- A cross shaft on a forklift's carriage. The fork frame slides along it by 50 mm each way, and the frame behind tilts with it by 2° down and 4° up.
- Datum: the carriage's middle. Bronze bushes of 50 mm bore, 20 mm wide, carry the shaft 190 mm each side.
- The sliding frame hangs on two more such bushes, 92 mm each side when centred, with 31 kN in all.
- The tilt frame's ears sit 167.5 mm each side. Each has an M10 set screw pointing at the shaft, which must hold it endwise at any angle of fitting.
- Mast rails begin 209 mm each side.
- It is pushed in from one end through all six bores, and must come out again.
- Dusty air, greaseless bushes. 300 a year.

Bronze bushes slide best on a hard, smooth surface, and such shafting is sold ready ground and chromed. I saw 50 mm stock to 400 mm, flush with the outer bushes and 9 mm short of the rails.

Bending is worst at full side shift. The bush nearer the middle then stands 42 mm from it, 148 mm from its support, where the reaction is 11.5 kN. That makes 1.7 kNm, or about 140 MPa.

A groove runs all round under each set screw, 10.4 mm wide and 42 mm at its root. The screw finds it however the shaft is turned, and no burr is raised on the sliding surface. The grooves lie only 22.5 mm from the supports, where the moment is small.

Each end has a 2 mm chamfer, so the shaft enters six bores without scraping the bronze. One end is tapped M12, 24 mm deep, for a handle or puller.

CAD program (OpenSCAD, mm):

```openscad
// Tilt shaft, along z from its left end; the carriage's middle lies at z = 200.

$fn = 96;

MAST_ROLLER = [101.2, 28, 33.7, 50, 13];
PLATE = 20;
TRACK_PLAY = 0.3;
INNER_X = 240;
INNER_WEB = 12;
CARRIAGE_X = INNER_X - INNER_WEB / 2 - TRACK_PLAY - MAST_ROLLER[2] - PLATE;
SHAFT_D = 50;
SHAFT_LEAD = 2;
SHAFT_GROOVE = [42, 10.4];
BUSH_FLANGE = 2;
EAR_PLAY = BUSH_FLANGE + 0.5;
EAR_X = CARRIAGE_X - EAR_PLAY - PLATE / 2;
SIDES = [1, -1];  // right, left
eps = 0.01;

half = CARRIAGE_X + PLATE;
root = SHAFT_GROOVE[0];
width = SHAFT_GROOVE[1];

// A shaft from z = 0, with a lead-in at each end.
module plain_shaft(diameter, length, lead) {
    r = diameter / 2;
    rotate_extrude()
        polygon([
            [0, 0], [r - lead, 0], [r, lead],
            [r, length - lead], [r - lead, length], [0, length]
        ]);
}

// A ring that cuts a groove down to the root diameter, centred on z = 0.
module groove(root, width) {
    rotate_extrude()
        translate([root / 2, -width / 2])
            square([SHAFT_D - root / 2, width]);
}

difference() {
    plain_shaft(SHAFT_D, 2 * half, SHAFT_LEAD);

    // the set screws find these grooves however the shaft is turned
    for (s = SIDES)
        translate([0, 0, half + s * EAR_X])
            groove(root, width);

    // for a handle or a puller
    translate([0, 0, 2 * half - 24])
        cylinder(d = 12, h = 24 + eps);
}
```
